The face of our toy robot needs a mouth guard in a second colour, as a separate piece: 100,000 a year, one per robot.

It lies on the flat front of the muzzle. Heights are from the head's lower edge, widths from the centre line. Two hexagonal seats, 2.6 mm across flats and 3 deep, are at ±6 mm and 7 mm up. A lead-in takes the first 0.35 mm of their flats. Above it, the visor's lower edge falls from 16.5 mm at the centre to 13.7 mm at 13.6 mm out. On each side a cheek plate starts 13.5 mm from the centre and stands 1.6 mm proud of the muzzle. The chest's roof is about 5 mm below the head's edge.

The guard should jut out like a beak, by no more than 12 mm, and have no sharp point. It must stay on when a child pulls at it with 67 N.

The gap between visor and cheeks gives the outline. The top edge follows the visor 0.3 to 0.4 mm below it, and the plate is 26 mm wide, which leaves about 0.5 mm beside each cheek. It runs 1 mm below the head's edge and stays clear of the chest.

A central ridge stands 9.1 mm out and is rounded to 1 mm. From there the faces sweep back to about 4 mm at the sides.

Two 2.68 mm pins press into the seats, whose flats crush them slightly. A press fit alone might work loose, so solvent secures it. A round pin touches the flats only in six strips, each about 0.65 mm wide and, between the lead-ins of seat and pin, 2.35 mm long. Both pins together have 2 × 6 × 0.65 × 2.35 = 18.3 mm², so a straight pull of 67 N asks about 3.7 MPa of the joint. The pins are hollow, though, and their 0.64 mm walls give under the flats. If that takes up half of the squeeze, the strips are only 0.46 mm wide, and the pull asks 67 / (2 × 6 × 0.46 × 2.35) = 5.2 MPa. That is to be tested.

The plate is injection moulded in ABS and hollow behind, with 1.3 mm walls, so the ridge doesn't sink. With 3° of draft it leaves a plain two-plate mould. Solid posts behind the pins would be about 3.7 mm thick and leave sink marks on the beak's faces. So each has a 1.4 mm core, from the pin's tip to 1.5 mm short of the outer face, which leaves the post a wall of 1.1 to 1.2 mm. That is still nearly as thick as the face, where about 60% of it is usual, so a faint mark may remain; if the first mouldings show one, a fine texture on the beak will hide it. The core draws straight out with the hollow; the steel pin that forms it is slender, about 8 mm long, and should be a replaceable insert. Round their cores the two pins keep 8.2 mm², so 67 N loads them to 8.2 MPa, where ABS yields at about 40.

The model, in build123d:

```python
"""Mouth plate. z is up from the head's lower edge; the muzzle's flat front is at y = -10, and the beak points to -y."""

import cmath
import math
from build123d import *

SIDES = (1, -1)  # left (+x), right
THIN = 1.3
DRAFT, BORE_DRAFT = 1.0, 0.8
LEAD = 0.3
PIN_D = 2.6
PIN_L = 3.0
PRESS = 0.08
POST_D = 3.6
CORE_D = 1.4
MUZZLE_Y = -10.0
MOUTH_PINS = [(s * 6, 7) for s in SIDES]


class Round(tuple):
    """(u, v, radius) of a circle that an outline wraps; a negative radius is a bay."""


def spot(axis, u, v, w):
    return Vector(*{"x": (w, u, v), "y": (u, w, v), "z": (u, v, w)}[axis])


def flip(outline, side):
    """The outline on the left (1) or mirrored to the right (-1)."""
    return [type(p)((side * p[0], *p[1:])) for p in outline]


def both(half):
    """A symmetric outline from its half."""
    return [*half, *(p for p in flip(half, -1)[::-1] if p[0])]


def sketch(axis, outline, level, inset=0.0):
    """The face inside corners (u, v), rounded corners (u, v, radius) and circles, drawn in by inset."""
    ring = list(outline)
    if sum(a[0] * b[1] - a[1] * b[0] for a, b in zip(ring, ring[1:] + ring[:1])) < 0:
        ring.reverse()
    at = [complex(*p[:2]) for p in ring]
    wrap = [p[2] if isinstance(p, Round) else 0 for p in ring]
    out = []
    for k in range(len(ring)):
        run, drop = at[k] - at[k - 1], wrap[k - 1] - wrap[k]
        out.append(run / abs(run) * cmath.exp(-1j * math.acos(drop / abs(run))))
    arcs = []
    for p, centre, before, after in zip(ring, at, out, out[1:] + out[:1]):
        turn = cmath.phase(after / before)
        if isinstance(p, Round):
            radius, turn = p[2] - inset, turn % math.tau if p[2] > 0 else -(-turn % math.tau)
        else:
            radius = p[2] if len(p) > 2 else 0
            radius = radius and (max(radius - inset, 0.2) if turn > 0 else min(-radius - inset, -0.2))
            centre -= (before + after) / (1 + math.cos(turn)) * (radius + inset)
        arcs.append([spot(axis, (q := centre + radius * before * cmath.exp(0.5j * k * turn)).real, q.imag, level) for k in range(3)])
    edges = []
    for arc, following in zip(arcs, arcs[1:] + arcs[:1]):
        if (arc[0] - arc[1]).length > 1e-6:
            edges.append(Edge.make_three_point_arc(*arc))
        if (arc[2] - following[0]).length > 1e-6:
            edges.append(Edge.make_line(arc[2], following[0]))
    return Face(Wire(edges))


def block(axis, outline, start, end, draft=DRAFT, inset=0.0, edge=0.0, bevel=0.0):
    """The outline at start, drawn to end with draft; its far edge is rounded or bevelled."""
    taper = abs(end - start) * math.tan(math.radians(draft))
    if taper:
        solid = loft([sketch(axis, outline, start, inset), sketch(axis, outline, end, inset + taper)], ruled=True, mode=Mode.PRIVATE).solid()
    else:
        solid = extrude(sketch(axis, outline, start, inset), abs(end - start), dir=spot(axis, 0, 0, end - start), mode=Mode.PRIVATE).solid()
    return eased(solid, axis, end, edge, bevel)


def eased(solid, axis, level, edge=0.0, bevel=0.0):
    rim = [e for e in solid.edges() if abs(e.center().dot(spot(axis, 0, 0, 1)) - level) < 1e-4]
    return solid.fillet(edge, rim) if edge else solid.chamfer(bevel, None, rim) if bevel else solid


def across(axis, outline, half, **options):
    """The outline drawn straight through, half to each side."""
    return block(axis, outline, -half, half, draft=0, **options)


def cut(*solids):
    add(list(solids), mode=Mode.SUBTRACT)


def spun(axis, centre, profile):
    """A profile of (radius, level) turned about the axis through centre."""
    section = sketch("y", profile, 0)
    solid = revolve(section, Axis.Z, mode=Mode.PRIVATE).solid()
    return solid.moved(Plane(spot(axis, *centre, 0), x_dir=spot(axis, 1, 0, 0), z_dir=spot(axis, 0, 0, 1)).location)


def rod(axis, centre, diameter, start, end, draft=0.0, lead=0.0, edge=0.0):
    """A round from start to end, with draft, and a lead-in or a rounded edge at its end."""
    radius = diameter / 2
    tip = radius - abs(end - start) * math.tan(math.radians(draft))
    nose = [(tip, end - math.copysign(lead, end - start)), (tip - lead, end)] if lead else [(tip, end, edge)]
    return spun(axis, centre, [(0, start), (radius, start), *nose, (0, end)])


def boss(*sizes, **options):
    add(rod(*sizes, **options))


MOUTH = both([(3, -1, 4), (12.6, 1.2, 1), (13, 13.4, 0.6), (0, 16.2, 0.6)])

beak = lambda inset: across("z", both([(0, -19.2, 1), (14, -13.6), (14, 0)]), 30, inset=inset)
with BuildPart() as plate:
    add(block("y", MOUTH, MUZZLE_Y, -20, draft=3) & beak(0))
    cut(block("y", MOUTH, MUZZLE_Y, -20, draft=3, inset=THIN) & beak(THIN))
    for centre in MOUTH_PINS:
        add(rod("y", centre, POST_D, MUZZLE_Y, -19, draft=-BORE_DRAFT) & beak(0.8))
        boss("y", centre, PIN_D + PRESS, MUZZLE_Y, MUZZLE_Y + PIN_L, lead=LEAD)
        cut(rod("y", centre, CORE_D, MUZZLE_Y + PIN_L, -19, draft=0.5) & beak(1.5))  # a core, so that the post sinks less

result = plate.part
```
